A light fin on a costume gauntlet swings open by a micro servo. This piece holds both on the forearm.

Axes from the fin's middle on the hinge: u to the hand, v outward, w along the hinge to the servo. Seen from outside, hand end up, the servo is on the left.
- Seat: flat at v −9, u −12 to 22.5, w −11.2 to 29, taking 2.2 mm screws at u −7 and 15, w 0.
- Fin: 15 wide, 131 long, faces at v −2.5 and 5.5 when along u; hub radius 5.5. It swings 7° to 114° from u and needs a stop just past each end.
- Servo: 22.8 x 12.2, u −5.9 to 16.9. Tower ends at w 9.7, tabs seat at w 17.9 (holes at u −8.5 and 19.5), bottom at w 36.4; lead at the elbow end. Stall 0.18 N m.
- A 4 mm steel sleeve on the hinge ends at w −10.5.
- Knock: 30 N on the fin's tip.
- 150 a year.

The knock decides this bracket. Pushed past open, the fin lands on a stop about 10.9 mm along it, so 30 N at 131 mm becomes 360 N there. The stop is therefore a rear wall 6 mm thick, with its back at u −16, tied at both ends into the cheek and the servo's plate. It meets the fin at about 118°. I estimate that a wall of 4.4 mm would hold nearer 20 N at the tip than 30 N, about a third short of the knock. Bending strength goes with the thickness squared, so at 6 mm 20 N becomes about 37 N. That rests on the same estimate, and needs a test.

A mister's lead rounds the end of the cuff close behind the wall. A notch in the wall's foot behind the cheek, 1.6 mm deep, 3 high and 5 along the hinge, lets it past.

A low rib at the hand end catches the stowed fin. The 3 mm cheek, 0.5 mm from the fin, has a 4.6 mm bore for the sleeve, so the fin runs in two bearings.

The servo's tabs screw to a plate 8 mm thick, deep enough for its screws. A box round the servo, open at its end, guards it and has a notch for the lead.

It is ABS, printed solid on its foot, so the seat comes flat. The layers then lie across the stop's bending, which is one more reason for its thickness.

The part in CadQuery (millimetres):

```python
"""Upper bracket left. x is u and y is v; z is w until the last step mirrors the part, and −w after it."""

import cadquery as cq

SIDES = (1, -1)
PLAY, LEAD_IN = 0.3, 0.5
SCREW_PILOT = 1.75
SCREW_CLEAR = 2.5
SCREW_RECESS = 4.8
SPOT_FACING = 0.4
FIN_SERVO = (22.8, 12.2, 5.9, 22.7, 4, 16, 2.5, 28)  # the standard micro servo case
HORN_TOP = 4.2
HORN_POCKET = 2
FIN_W = 15
BRACKET_FOOT, BRACKET_WEB, BRACKET_FRONT, BRACKET_BACK = -9, 2.4, 22.5, -12
CHEEK_GAP, CHEEK_T, CHEEK_R, SERVO_PLATE, SERVO_PLATE_OUT = 0.5, 3, 5.5, 8, 8.4
FIN_STOP = (-10, 7, 6)  # the stop's edge, and its thickness there
LEAD_NOTCH = (1.6, 3, 5)  # in the stop's foot, for the mister's lead: depth, height, length along the hinge
STOW_RIB = -0.5  # top of the rib that a stowed fin lands on
BRACKET_SCREWS = (-7, 15)
SLEEVE_D = 4
FIN_SERVO_Z = FIN_W / 2 - HORN_POCKET + HORN_TOP
CHEEK_END = -FIN_W / 2 - CHEEK_GAP - CHEEK_T


def block(x0, x1, y0, y1, z0, z1):
    return cq.Workplane("XY", origin=(x0, y0, z0)).box(x1 - x0, y1 - y0, z1 - z0, centered=False)


def both_sides(points):
    """A whole outline from its half at +x."""
    return [*points, *((-x, y) for x, y in reversed(points))]


length, width, end, height, tower, tab, tab_t, pitch = FIN_SERVO
bottom = FIN_SERVO_Z + height + tower
tabs = bottom - tab - tab_t
floor = tabs - SERVO_PLATE
web_top = BRACKET_FOOT + BRACKET_WEB

bracket = block(BRACKET_BACK, BRACKET_FRONT, BRACKET_FOOT, web_top, CHEEK_END, tabs)

# The rear wall stops the fin just past open, the front rib just past stowed
edge, top, thick = FIN_STOP
deep, high, along = LEAD_NOTCH
bracket = (
    bracket
    .union(block(BRACKET_BACK, edge, web_top, top, CHEEK_END, tabs))
    .union(block(edge - thick, edge, BRACKET_FOOT, top, CHEEK_END, floor + 1))
    .cut(block(edge - thick, edge - thick + deep, BRACKET_FOOT, BRACKET_FOOT + high, CHEEK_END, CHEEK_END + along))
    .union(block(BRACKET_FRONT - 2.5, BRACKET_FRONT, web_top, STOW_RIB, CHEEK_END, tabs))
)

cheek = [(BRACKET_BACK, BRACKET_FOOT), (BRACKET_FRONT, BRACKET_FOOT), (BRACKET_FRONT, STOW_RIB), (CHEEK_R, top), (BRACKET_BACK, top)]
bracket = bracket.union(cq.Workplane("XY", origin=(0, 0, CHEEK_END)).polyline(cheek).close().extrude(CHEEK_T))
sleeve_bore = SLEEVE_D + 2 * PLAY
bracket = (
    bracket.copyWorkplane(cq.Workplane("YX", origin=(0, 0, CHEEK_END)))
    .pushPoints([(0, 0)])
    .cskHole(sleeve_bore, sleeve_bore + 2 * LEAD_IN, 90, depth=-CHEEK_END)
)

# A box round the servo, open at the end by the servo's bottom, with a raised tapering face
face = [(BRACKET_BACK, floor), (6, floor), (BRACKET_FRONT, bottom + 0.5), (BRACKET_BACK, bottom + 0.5)]
bracket = (
    bracket
    .union(block(BRACKET_BACK - 0.8, BRACKET_FRONT + 1.3, BRACKET_FOOT, SERVO_PLATE_OUT, floor, bottom + 0.5))
    .union(cq.Workplane("XZ", origin=(0, SERVO_PLATE_OUT, 0)).polyline(face).close().extrude(-1.4))
    .cut(block(BRACKET_BACK + 0.8, BRACKET_FRONT - 0.3, -width / 2 - 0.3, width / 2 + 0.3, tabs, bottom + 1))
    .cut(block(BRACKET_BACK - 1, 0, -2, 2, bottom - 4.5, bottom + 1))
)

half = width / 2 + 0.2
section = both_sides([(half, floor), (half, tabs - LEAD_IN), (half + LEAD_IN, tabs)])
bracket = bracket.cut(
    cq.Workplane("YZ", origin=(-end - 0.2, 0, 0)).polyline(section).close().extrude(length + 0.4)
)

bracket = (
    bracket.copyWorkplane(cq.Workplane("XY", origin=(0, 0, tabs)))
    .pushPoints([(length / 2 - end + s * pitch / 2, 0) for s in SIDES])
    .hole(SCREW_PILOT, SERVO_PLATE)
)
bracket = (
    bracket.copyWorkplane(cq.Workplane("ZX", origin=(0, web_top, 0)))
    .pushPoints([(0, x) for x in BRACKET_SCREWS])
    .cboreHole(SCREW_CLEAR, SCREW_RECESS, SPOT_FACING, depth=BRACKET_WEB)
)

result = bracket.mirror("XY")
```
